Shaft for a 1.5 kW servo motor. All z in mm from the flange face, rearward positive.

- Pinion bore DIN 5480 N 16 x 0.8 x 30 x 18 x 9H; shaft nose at z -38.
- Lip seal 20 x 35 x 7, z -3.2 to 3.8.
- Bearings: bore 30, z 8.5 to 24.5; bore 20, z 138.5 to 152.5, on a 0.5 mm shim.
- Rotor core with end rings: bore 32, z 27 to 83, pressed on from behind.
- Brake hub: bore 25, z 100.9 to 122.9, key 8 x 7 x 18; then a 0.5 mm shim and a 1.2 mm circlip. The brake pulls the hub rearward.
- Spacer: bore 17.1, z 152.5 to 158, between the rear bearing's inner ring and the resolver rotor.
- Resolver rotor: bore 17, z 158 to 176, key 4 x 4 x 10; then an M15 x 1 nut, which clamps rotor, spacer and bearing.
- Crank: 10 mm hexagon, ending at z 196.
- 18 Nm peak; 500 N sideways at z -28; 3,000 rpm.
- No 30-degree hob; a stock one of module 0.7, 14.5 degrees is available.

Everything behind the front bearing goes on from the rear, so the diameters step down that way: 37, 32, 30, 25, 20, 17, 15 and a 10 mm hexagon. The 37 mm collar, only 2.5 mm wide, backs the bearing on one side and the core on the other.

The weakest loaded place is the 13.6 mm neck where the hob runs out. There 18 Nm gives 36 MPa of shear and 500 N gives 45 MPa of bending, 78 MPa together. 42CrMo4 carries that easily, and its output end can be induction-hardened for spline and seal.

The stock hob cannot cut this spline. Its base pitch is within about 2 % of the spline's, but its teeth are too wide. Fed in to the drawn root, it leaves the shaft's teeth about 0.3 mm thick at the tip instead of 0.78; held out until they are thick enough, it leaves a root of about 15 mm, and the pinion's bore is 14.4 mm between its teeth. A hob of module 0.8 and 30 degrees, with an addendum of 0.65 mm, must be bought before the shaft is made. The root is the standard's deepest, to keep the hob's fillet clear of the pinion.

The circlip groove is 1.3 mm wide and placed so that the clip rests on its rear flank, where the brake pulls it. Seats and seal land are ground between centres. At z 138 the wheel runs out in an undercut, turned before grinding: 2 mm long and 0.2 mm deep in the 20 mm seat, and 0.13 mm deep in the shoulder's face, so that its own corner radius lies clear of the shim. In a plain corner, a wheel's radius of 0.3 mm would hold the shim, whose bore is 20.1 mm, more than 0.1 mm off its shoulder, and the brake's gap is only 0.3 mm.

CAD program (CadQuery, mm):

```python
"""Shaft."""

import math
import cadquery as cq

STACK_Z = 31
REAR_Z = 79
SHEET = 0.5
END_SHEETS = 4  # round sheets at each end, which make the stack's spigots
STATOR_SHEETS = round((REAR_Z - STACK_Z) / SHEET)  # the stack is gauged under pressure, and a sheet added or taken off
CORE_Z = STACK_Z - END_SHEETS * SHEET
CORE_L = (STATOR_SHEETS + 2 * END_SHEETS) * SHEET
ROTOR_BORE = 32
RING_T = 2
FRONT_BEARING, FRONT_BEARING_Z = (30, 62, 16), 8.5  # 6206, floating
REAR_BEARING, REAR_BEARING_Z = (20, 47, 14), 138.5  # 6204, located
WAVE_H = 2.8
SEAL_D = 20
REAR_FLOOR_Z = 136
BRAKE_L = 24
BRAKE_GAP = 0.3
BRAKE_Z = REAR_FLOOR_Z - BRAKE_L
ARMATURE_T = 5
BRAKE_SPRING_T = 0.8
HUB_L = 22
HUB_FLANGE_T = ARMATURE_T
HUB_Z = BRAKE_Z - ARMATURE_T - BRAKE_GAP - BRAKE_SPRING_T - HUB_FLANGE_T
KEY, KEY_Z = (8, 7, 18, 4), HUB_Z + HUB_L / 2  # DIN 6885 A: width, height, length, depth in the shaft
SHIM_T = 0.5
HUB_SHIM_T = 0.5
RESOLVER_Z = 158
RESOLVER_L = 18
RESOLVER_BORE = 17
RESOLVER_KEY, RESOLVER_KEY_Z = (4, 4, 10, 2.5), 166  # DIN 6885 A
NUT_D = 15
SPLINE_SIZE, SPLINE_MODULE, SPLINE_TEETH, SPLINE_ANGLE, SPLINE_PLAY = 16, 0.8, 18, 30, 0.03
SPLINE_PITCH_D = SPLINE_MODULE * SPLINE_TEETH
SPLINE_SHIFT = (SPLINE_SIZE - SPLINE_PITCH_D - 1.1 * SPLINE_MODULE) / 2
SPLINE_D = SPLINE_SIZE - 0.2 * SPLINE_MODULE
SPLINE_ROOT_D = SPLINE_PITCH_D + 2 * (SPLINE_SHIFT - 0.84 * SPLINE_MODULE)  # the standard's deepest root, so that the hob's fillet clears the hub's teeth
SPLINE_TOOTH = math.pi * SPLINE_MODULE / 2 + 2 * SPLINE_SHIFT * math.tan(math.radians(SPLINE_ANGLE)) - SPLINE_PLAY
SHAFT_NOSE, SPLINE_END = -38, -18.5
NECK_D, NECK_END = 13.6, -6  # neck for the hob's run-out
SEAL_NOSE_D, SEAL_LAND_Z = 17.7, -3.2  # DIN 3760 lead-in to the seal's land
SHAFT_COLLAR_D, HUB_SHOULDER_D, HUB_SEAT_D = 37, 30, 25
TIGHT = 0.03  # the brake hub's press fit, the keyway's P9, and the core's seat before it is knurled
JOURNAL_TIGHT = 0.01  # k5 under the bearings
HEX_AF, HEX_D, HEX_Z, SHAFT_END = 10, 12, 185, 196
HUB_CLIP = (23.9, 4.4, 3, 4.2)  # DIN 471: groove, lug, width, gap
CLIP_T, CLIP_GROOVE_W = 1.2, 1.3
UNDERCUT, UNDERCUT_W, UNDERCUT_FACE_D = 0.2, 2, 21  # at the shim's shoulder, in seat and face: the wheel runs out in it, and the shim lies flat
CENTRE_D = 4
CENTRE_DEPTH = CENTRE_D / 2 / math.tan(math.radians(30))


def polar(d, angle):
    return d / 2 * math.cos(math.radians(angle)), d / 2 * math.sin(math.radians(angle))


def section(corners):
    """Half the section of a round body, through (diameter, z) or (diameter, z, corner radius)."""
    points = [(c[0] / 2, c[1]) for c in corners]
    sketch = cq.Sketch().polygon([*points, points[0]])
    for d, z, r in [c for c in corners if len(c) == 3]:
        sketch = sketch.vertices(cq.selectors.NearestToPointSelector((d / 2, z, 0))).fillet(r).reset()
    return sketch


def tube(inner, outer, z0, z1):
    return cq.Workplane("XY", origin=(0, 0, z0)).circle(outer / 2).circle(inner / 2).extrude(z1 - z0)


WAVE_Z = FRONT_BEARING_Z - WAVE_H
REAR_BEARING_END = REAR_BEARING_Z + REAR_BEARING[2]
COLLAR_Z = FRONT_BEARING_Z + FRONT_BEARING[2]
CORE_SEAT = (CORE_Z - RING_T, CORE_Z + CORE_L + RING_T)
JOURNAL_Z = WAVE_Z + 1.5
FRONT_JOURNAL_D, REAR_JOURNAL_D = FRONT_BEARING[0] + JOURNAL_TIGHT, REAR_BEARING[0] + JOURNAL_TIGHT
HUB_CLIP_Z, SHIM_Z, JOURNAL_END = HUB_Z + HUB_L + HUB_SHIM_T, REAR_BEARING_Z - SHIM_T, REAR_BEARING_END - 0.5
HUB_GROOVE_Z = HUB_CLIP_Z + CLIP_T - CLIP_GROOVE_W  # the closed brake pulls the hub to the rear, so the circlip lies on the groove's rear flank
THREAD_Z = RESOLVER_Z + RESOLVER_L
RELIEF_D, RELIEF_W = NUT_D - 1.6, 2
RELIEF_Z = THREAD_Z - RELIEF_W
KEYS = [(KEY, HUB_SEAT_D, KEY_Z), (RESOLVER_KEY, RESOLVER_BORE, RESOLVER_KEY_Z)]
SHAFT_FRONT = [
    (SPLINE_D - 2, SHAFT_NOSE), (SPLINE_D, SHAFT_NOSE + 1), (SPLINE_D, SPLINE_END - 2), (NECK_D, SPLINE_END + 2), (NECK_D, NECK_END, 1.5),
    (SEAL_NOSE_D, NECK_END), (SEAL_D, SEAL_LAND_Z), (SEAL_D, JOURNAL_Z), (FRONT_BEARING[0] - 1, JOURNAL_Z), (FRONT_JOURNAL_D, JOURNAL_Z + 1),
    (FRONT_JOURNAL_D, COLLAR_Z), (SHAFT_COLLAR_D, COLLAR_Z),
]
SHAFT_REAR = [
    (HEX_D - 2, SHAFT_END), (HEX_D, SHAFT_END - 1), (HEX_D, HEX_Z), (NUT_D - 1.6, HEX_Z), (NUT_D, HEX_Z - 0.8), (NUT_D, RELIEF_Z),
    (RESOLVER_BORE - 0.8, RELIEF_Z), (RESOLVER_BORE - 0.02, RELIEF_Z - 0.5), (RESOLVER_BORE - 0.02, JOURNAL_END),
    (REAR_BEARING[0] - 0.6, JOURNAL_END), (REAR_JOURNAL_D, JOURNAL_END - 0.6), (REAR_JOURNAL_D, SHIM_Z + UNDERCUT_W),
    (REAR_JOURNAL_D - 2 * UNDERCUT, SHIM_Z + UNDERCUT_W - 0.7), (REAR_JOURNAL_D - 2 * UNDERCUT, SHIM_Z - UNDERCUT, UNDERCUT), (UNDERCUT_FACE_D, SHIM_Z),
    (HUB_SEAT_D - 0.6, SHIM_Z), (HUB_SEAT_D + TIGHT, SHIM_Z - 0.6), (HUB_SEAT_D + TIGHT, HUB_Z),
    (HUB_SHOULDER_D - 0.6, HUB_Z), (HUB_SHOULDER_D, HUB_Z - 0.3), (HUB_SHOULDER_D, CORE_SEAT[1] + 3),
    (ROTOR_BORE + TIGHT, CORE_SEAT[1] + 0.5), (ROTOR_BORE + TIGHT, CORE_SEAT[0]), (SHAFT_COLLAR_D, CORE_SEAT[0]),
]


def spline_half_tooth(d):
    """Half the angle that a tooth takes at that diameter, in radians."""

    def involute(diameter):
        pressure = math.acos(SPLINE_PITCH_D * math.cos(math.radians(SPLINE_ANGLE)) / diameter)
        return math.tan(pressure) - pressure

    return SPLINE_TOOTH / SPLINE_PITCH_D + involute(SPLINE_PITCH_D) - involute(d)


def spline_gap():
    """One gap between the involute teeth, along +x."""
    out_r = SPLINE_D / 2 + 0.1
    side = [polar(d, 180 / SPLINE_TEETH - math.degrees(spline_half_tooth(d))) for d in (SPLINE_ROOT_D, SPLINE_ROOT_D / 2 + out_r, 2 * out_r)]
    other = [(x, -y) for x, y in side]
    return (
        cq.Workplane("XY", origin=(0, 0, SHAFT_NOSE))
        .moveTo(*side[0])
        .threePointArc(side[1], side[2])
        .lineTo(out_r + 1, 0)
        .lineTo(*other[2])
        .threePointArc(other[1], other[0])
        .close()
        .extrude(SPLINE_END + 2 - SHAFT_NOSE)
    )


def keyway_floor(key, d, z):
    return cq.Plane(origin=(0, d / 2 - key[3], z), xDir=(0, 0, 1), normal=(0, 1, 0))


profile = section([(0, SHAFT_NOSE + CENTRE_DEPTH), (CENTRE_D, SHAFT_NOSE), *SHAFT_FRONT, *SHAFT_REAR[::-1], (CENTRE_D, SHAFT_END),
    (0, SHAFT_END - CENTRE_DEPTH)])
shaft = cq.Workplane("XZ").placeSketch(profile).revolve(360, (0, 0, 0), (0, 1, 0))
shaft = shaft.cut(tube(HUB_CLIP[0], ROTOR_BORE, HUB_GROOVE_Z, HUB_GROOVE_Z + CLIP_GROOVE_W))
shaft = shaft.cut(tube(RELIEF_D, RESOLVER_BORE, RELIEF_Z, RELIEF_Z + RELIEF_W))

gap = spline_gap()
for i in range(SPLINE_TEETH):
    shaft = shaft.cut(gap.rotate((0, 0, 0), (0, 0, 1), i * 360 / SPLINE_TEETH))

for key, d, z in KEYS:
    shaft = shaft.cut(cq.Workplane(keyway_floor(key, d, z)).slot2D(key[2], key[0] - TIGHT).extrude(key[1]))

shaft = shaft.cut(
    cq.Workplane("XY", origin=(0, 0, HEX_Z + 1))
    .circle(HEX_D)
    .polygon(6, HEX_AF / math.cos(math.radians(30)))
    .extrude(SHAFT_END - HEX_Z)
)

result = shaft
```
